Opposite its servo, a tilting bracket needs a fixed pivot on the side of the housing. The datum is the tilt axis on the housing's flat side, with y up and z outward.

- Housing side: 12.6 mm wide, from y = -26 to 10.55. It is open between y = -17.85 and 6.05, where a servo case lies 0.3 mm behind the surface.
- Pilots for M2 screws at (0, -21.8) and (±4, 8.3). Locating cones, 3 mm across and 1 mm high, at (±4, -21.8).
- A pivot bushing, 6.8 mm in diameter, has its inner end at z = 4.3. An M2 × 10 screw through its 6.2 mm length must clamp it.
- The bracket's leg swings ±90° on the bushing, with its inner face at z = 6.2.
- Load: 15 N across the pivot, centred at z = 7.7.
- Indoors, 200 a year.

The load stands off the housing and bends the plate by 15 N × 7.7 mm = 115 N·mm. A plate 12.6 mm wide and 2.5 mm thick has a section of 13 mm³, so the stress stays below about 9 MPa. Printed flat in PLA, the layers run along the plate, which is the strong direction.

A boss tapers from 12 to 10 mm and ends at z = 5.9, leaving 0.3 mm to the swinging leg. The bushing stands 1.6 mm deep in it, in a seat drawn at 7 mm, since upright printed holes come out slightly small. Behind the seat, a 1.7 mm pilot goes right through for the clamping screw.

With the boss up and 0.1 mm layers, the seat prints round and needs no drilling. The pilot has no such allowance: it prints at about 1.5 mm, which is the core of an M2 thread, so a 1.7 mm drill is run through it before the screw goes in.

One screw holds the plate low and two hold it high, near the pivot. Two shallow conical sockets fit the housing's cones and set the position.

CAD program (CadQuery, mm):

```python
"""Body idler. Lies on its inner face, with the pivot on the z axis and its top toward +y."""

import cadquery as cq

M2_CLEAR = 2.4
M2_PILOT = 1.7
PLAY = 0.25  # a side, round a servo in its pocket
PUSH = 0.1  # a side, round a spigot in an upright printed seat; the seat prints small by about as much
LOCATE = 0.2  # a side, where a piece drops into a print
RUN = 0.1  # a side, round the bushing's journal in its drilled bore
END_PLAY = 0.3  # on each side of the idler leg; the horn alone sets the bracket along its axis
BED_EDGE = 0.3  # chamfer of small mouths
SERVO_L = 22.6
SERVO_W = 12.1
SHAFT_OFFSET = 5.5  # from the middle of the case
POCKET_L, POCKET_W = SERVO_L + 2 * PLAY, SERVO_W + 2 * PLAY
AXIS_H = 26  # tilt axis above the housing's lower end
IDLER_X = 11.5
FLOOR_H = AXIS_H - SHAFT_OFFSET - POCKET_L / 2
BODY_H = FLOOR_H + POCKET_L
CAP_T, CAP_EDGE = 4.5, 1.2
CONE_D, CONE_H = 3, 1  # locate the idler plate
IDLER_T, IDLER_EDGE = 2.5, 0.5
IDLER_LOW_H, IDLER_HIGH_H, IDLER_SCREW_Y = 4.2, BODY_H + CAP_T / 2, 4
BOSS_D, BOSS_TOP_D = 12, 10
BORE_D, SPIGOT_H = 7, 1.6  # the idler leg's bore, and how deep the bushing stands in the boss
JOURNAL_D = BORE_D - 2 * RUN
BRACKET_L = 44
LEG_T = 3
CHEEK_T = 1.3
LEG_X = BRACKET_L / 2 - LEG_T
BOSS_H = LEG_X - CHEEK_T - END_PLAY - IDLER_X - IDLER_T
SEAT_H = IDLER_T + BOSS_H - SPIGOT_H

top = BODY_H + CAP_T - AXIS_H
boss = cq.Solid.makeCone(BOSS_D / 2, BOSS_TOP_D / 2, BOSS_H, pnt=cq.Vector(0, 0, IDLER_T))
idler = (
    cq.Workplane("XY")
    .center(0, top - (BODY_H + CAP_T) / 2)
    .rect(POCKET_W, BODY_H + CAP_T)
    .extrude(IDLER_T)
    .edges("|Z and >Y")
    .chamfer(CAP_EDGE)
    .faces(">Z")
    .edges("|Y")
    .chamfer(IDLER_EDGE)
    .union(cq.Workplane(obj=boss))
)

# Seat of the bushing
idler = (
    idler.copyWorkplane(cq.Workplane("XY", origin=(0, 0, SEAT_H + SPIGOT_H)))
    .pushPoints([(0, 0)])
    .hole(JOURNAL_D + 2 * PUSH, SPIGOT_H)
    .faces(">Z")
    .edges(cq.selectors.RadiusNthSelector(0))
    .chamfer(BED_EDGE)
)

idler = (
    idler.copyWorkplane(cq.Workplane("XY", origin=(0, 0, IDLER_T)))
    .pushPoints(
        [(0, IDLER_LOW_H - AXIS_H)]
        + [(way * IDLER_SCREW_Y, IDLER_HIGH_H - AXIS_H) for way in (1, -1)]
    )
    .hole(M2_CLEAR)
)

# Sockets for the main body's cones
socket = cq.Solid.makeCone(CONE_D / 2 + LOCATE, CONE_D / 2 - CONE_H, CONE_H + LOCATE)
for way in (1, -1):
    idler = idler.cut(
        cq.Workplane(obj=socket).translate((way * IDLER_SCREW_Y, IDLER_LOW_H - AXIS_H, 0))
    )

# Pilot hole with its lead-in
idler = (
    idler.copyWorkplane(cq.Workplane("XY", origin=(0, 0, SEAT_H)))
    .pushPoints([(0, 0)])
    .cskHole(M2_PILOT, M2_PILOT + 2 * BED_EDGE, 90)
)

result = idler
```
